This part closes the lower end of a knee's hydraulic cylinder and hangs it on its pivot. Heights count up from the pivot's axis.

- Pivot: a 10 mm pin, fixed in this part. O-rings press on its two side faces, which must be 18 mm apart.
- Frame: a fork 18.5 mm wide, open behind, with its floor at -7.9 and its front 16 mm ahead. The floor's corners are rounded to 3.1 mm. The cylinder rocks about 9 degrees in it, from 2.6 forward to 6.5 back. From 8.5 up there is room 48 mm across; the edge of its floor is rounded to 5.2 mm, which leaves 45 mm at 10, and the floor ends 12 mm behind the pivot.
- Housing: 34 mm bore, lower end at 12. It has an M38 x 1 outside thread up to 18.5, an O-ring groove from there to 20.5, and is 39 mm across above.
- Oil at up to 110 bar; 10 kN on the pivot; 1,200 a year.
- The cylinder is filled from below with this part 1.5 mm short of home, still sealed.

The pivot should be close under the oil to save height, so eye and lid are one piece of 7075-T6, turned, then milled to the eye's 18 mm and anodised.

The eye has a radius of 7.5 mm and clears the fork's floor by 0.4 mm. Its end tapers for the floor's rounded corners, but clears them by only 3.1 - √(2.85² + 1.1²) = 0.05 mm, and rubs once it shifts sideways by as much. More taper would eat into the O-rings' faces, which reach just 0.9 mm below the pin. So the frame's corners must be cut to 2.6 mm, which leaves 2.6 - √(2.35² + 0.6²) = 0.17 mm. The pin bears on 10 x 18 mm, or 56 MPa. The lid is only 1.9 mm thick, but a rib as wide as the eye crosses it. The free strip beside the rib is about 10 mm wide, and 11 x 10² / (2 x 1.9²) = 152 MPa. At the corner where the lid meets the wall, the slanted outside leaves only 1.6 mm, and there it is 11 x 10² / (2 x 1.6²) = 215 MPa. That is under half the alloy's yield of about 500 MPa, but the load comes and goes as the wearer walks. With a fatigue strength of about 160 MPa and a tensile strength of about 570, it takes 107 / 160 + 107 / 570 = 0.86 of what smooth metal bears, and the inner corner, where it pulls, is sharp. So the slant must shrink from 2 mm to 1, which leaves the lid its full 1.9 mm there and 76 / 160 + 76 / 570 = 0.61, and the inner corner must be rounded to 0.5 mm, under a chamfer on the housing's end.

Above the thread, a smooth skirt, bored 39.1 mm, reaches up to 23 mm. It covers the O-ring even with the cap 1.5 mm back. Its wall of 1.95 mm sees 11 x 19.55 / 1.95 = 110 MPa. An M3 hole through the rib fills the cylinder and takes a sealing screw. Another, from behind, takes the pin's grub screw.

CAD program (CadQuery, mm):

```python
"""Bottom cap."""

import cadquery as cq


def groove(d, root, z, width):
    """The four corners of a square groove that starts at z."""
    return [(d, z), (root, z), (root, z + width), (d, z + width)]


LEAD_IN = 0.5
PIN_D = 10
EYE_HALF = 9
PIN_GRUB = 3
HOUSING_AT = 12
HOUSING_D = 39
BOTTOM_THREAD = 38
END_D, END_UNDER, END_TOP, END_EYE_R, END_RIB_D = 43, 10.1, 23, 7.5, 39
RIB_HALF, RIB_FRONT, RIB_REAR, FILL_X, FILL_Y, FILL_Z = EYE_HALF, -13, 15.5, 5, 12.2, 4
# (diameter, z) from the axis outwards
END_OUT = [(0, -END_EYE_R), (14, -END_EYE_R), (END_RIB_D, 2.5), (END_RIB_D, END_UNDER), (END_D, END_UNDER + 2),
           (END_D, END_TOP - LEAD_IN), (END_D - 2 * LEAD_IN, END_TOP)]
END_IN = [(0, HOUSING_AT), *groove(BOTTOM_THREAD, 38.3, HOUSING_AT, 1.5)[1:], (BOTTOM_THREAD, 18.2), (HOUSING_D + 0.1, 18.2),
          (HOUSING_D + 0.1, END_TOP - LEAD_IN), (HOUSING_D + 0.1 + 2 * LEAD_IN, END_TOP)]


def half_section(outside, inside):
    """The sketch that a turned piece is revolved from."""
    return cq.Workplane("XZ").polyline([(d / 2, z) for d, z in outside + inside[::-1]]).close()


def end_outline():
    """The bottom cap from the side: eye, and the rib that stiffens its floor and takes the fill screw."""
    return (
        cq.Workplane("YZ")
        .moveTo(-END_EYE_R, 0)
        .threePointArc((0, -END_EYE_R), (END_EYE_R, 0))
        .lineTo(END_EYE_R, FILL_Z)
        .lineTo(RIB_REAR, FILL_Z)
        .lineTo(RIB_REAR, END_UNDER)
        .lineTo(END_D, END_UNDER)
        .lineTo(END_D, END_TOP)
        .lineTo(-END_D, END_TOP)
        .lineTo(-END_D, END_UNDER)
        .lineTo(RIB_FRONT, END_UNDER)
        .lineTo(RIB_FRONT, FILL_Z)
        .lineTo(-END_EYE_R, FILL_Z)
        .close()
    )


cap = half_section(END_OUT, END_IN).revolve(360, (0, 0, 0), (0, 1, 0))
cap = cap.intersect(end_outline().extrude(END_D, both=True))

for s in (-1, 1):
    cap = cap.cut(cq.Workplane("XY").box(20, END_D, 20).translate((s * (RIB_HALF + 10), 0, END_UNDER - 10)))

cap = cap.cut(cq.Workplane("YZ").circle(PIN_D / 2).extrude(END_D / 2, both=True))
# grub screw of the pivot pin
cap = cap.cut(cq.Workplane("XZ").circle(PIN_GRUB / 2).extrude(-(END_EYE_R + 1)))
cap = cap.cut(cq.Workplane("XY", origin=(FILL_X, FILL_Y, FILL_Z)).circle(1.5).extrude(HOUSING_AT - FILL_Z))

result = cap
```
